- Takes the turn of a small air actuator to a magnet rotor through two rubber buffers. It must come off the rotor with a straight pull.
- Datum: the end of the actuator's shaft, with positions toward the actuator.
- Shaft: 3.98 mm, with a flat 1.5 mm from the axis over its first 9 mm.
- Rotor's dowel: 2.5 mm across, parallel to the axis at radius 12.75, reaching to 4.5. The flat faces 120 degrees away from it, counterclockwise as seen from the actuator.
- Buffers: one on each side of the dowel, 2.5 mm thick, in the hub from 0 to 4 and from radius 10.75 to 14.75. Their front ends reach to -3, flare to guide the dowel in, and rest on the hub's front face out to 5.75 on either side of the dowel's axis.
- Room: housing bore 33 mm; fixed parts at -1 (12 mm across) and 10.5; the rotor's face at -3.5.
- Torque 0.14 N m steady, 0.24 in a knock, both ways, without play on the shaft.
- 300 a year, 5 to 60 °C.

The hub reverses at every stroke, so play on the shaft would grow. A broached D hole takes the flat, and an M3 set screw on the opposite side presses flat on flat. The hole is as long as the flat, 9 mm, so the flat's end also sets the hub's position.

It is turned from 7075, light and strong enough for the set screw's thread. The disc is 31 mm across and 4 thick, with 1 mm of clearance in the housing. Behind it a 14 mm boss gives the screw 5 mm of thread.

The fork is milled into the rim: 7.5 mm wide, which is the dowel plus two buffers, and open outward. Its corners have 2.2 mm radii for the cutter. The straight sides begin at radius 10.2, just inside the buffers, which therefore lie flat for bonding. The steady force at the dowel is 0.14 / 0.01275 = 11 N.

The model, in FreeCAD:

```python
"""Drive hub."""

import FreeCAD as App
import Part
from FreeCAD import Vector

EDGE = 0.4
PLAY = 0.04
DOG_D = 2.5
SPINDLE_D = 4
SPINDLE_FLAT = 9
FLAT_DEEP, FLAT_AT = 0.5, 120  # the angle is from the dowel
DRIVE_D, DRIVE_T, DRIVE_BOSS_D, SET_SCREW_FROM = 31, 4, 14, 6.5
DRIVE_L = SPINDLE_FLAT  # its D hole stops at the end of the shaft's flat
SET_SCREW_AT = FLAT_AT + 180  # it presses flat on flat
BUFFER_W = 2.5
FORK_W, FORK_R, FORK_CORNER = DOG_D + 2 * BUFFER_W, 8, 2.2


def disc(d, start, end):
    return Part.makeCylinder(d / 2, end - start, Vector(0, 0, start))


def rims(shape, *circles):
    """The round edges at each (diameter, height)."""
    return [e for e in shape.Edges if isinstance(e.Curve, Part.Circle) for d, z in circles
            if abs(2 * e.Curve.Radius - d) < 1e-3 and (e.Curve.Center - Vector(0, 0, z)).Length < 1e-3]


def radial(angle, r, z):
    """A place on a round face, its z pointing outward and its x along the axis, away from the actuator."""
    turn = App.Placement(Vector(0, 0, 0), App.Rotation(Vector(0, 0, 1), angle))
    return turn * App.Placement(Vector(r, 0, z), App.Rotation(Vector(0, 1, 0), 90))


def d_hole(length):
    """Fits the actuator's shaft at its flat."""
    flat = (SPINDLE_D + PLAY) / 2 - FLAT_DEEP
    hole = Part.makeCylinder((SPINDLE_D + PLAY / 2) / 2, length)
    return hole.cut(Part.makeBox(SPINDLE_D, 2 * SPINDLE_D, length, Vector(flat, -SPINDLE_D, 0)))


hub = disc(DRIVE_D, 0, DRIVE_T).fuse(disc(DRIVE_BOSS_D, DRIVE_T, DRIVE_L)).removeSplitter()
hub = hub.makeChamfer(EDGE, rims(hub, (DRIVE_D, 0), (DRIVE_D, DRIVE_T), (DRIVE_BOSS_D, DRIVE_L)))
hub = hub.cut(d_hole(DRIVE_L).rotated(Vector(0, 0, 0), Vector(0, 0, 1), FLAT_AT))

fork = Part.makeBox(DRIVE_D, FORK_W, DRIVE_T, Vector(FORK_R, -FORK_W / 2, 0))
corners = [e for e in fork.Edges if abs(e.CenterOfMass.z - DRIVE_T / 2) < 1e-3]
hub = hub.cut(fork.makeFillet(FORK_CORNER, corners))

set_screw = Part.makeCylinder(3 / 2, DRIVE_BOSS_D / 2, Vector(0, 0, 0), Vector(0, 0, -1))
place = radial(SET_SCREW_AT, DRIVE_BOSS_D / 2, SET_SCREW_FROM)
hub = hub.cut(set_screw.transformed(place.toMatrix()))

result = hub.removeSplitter()
Part.show(result)
```
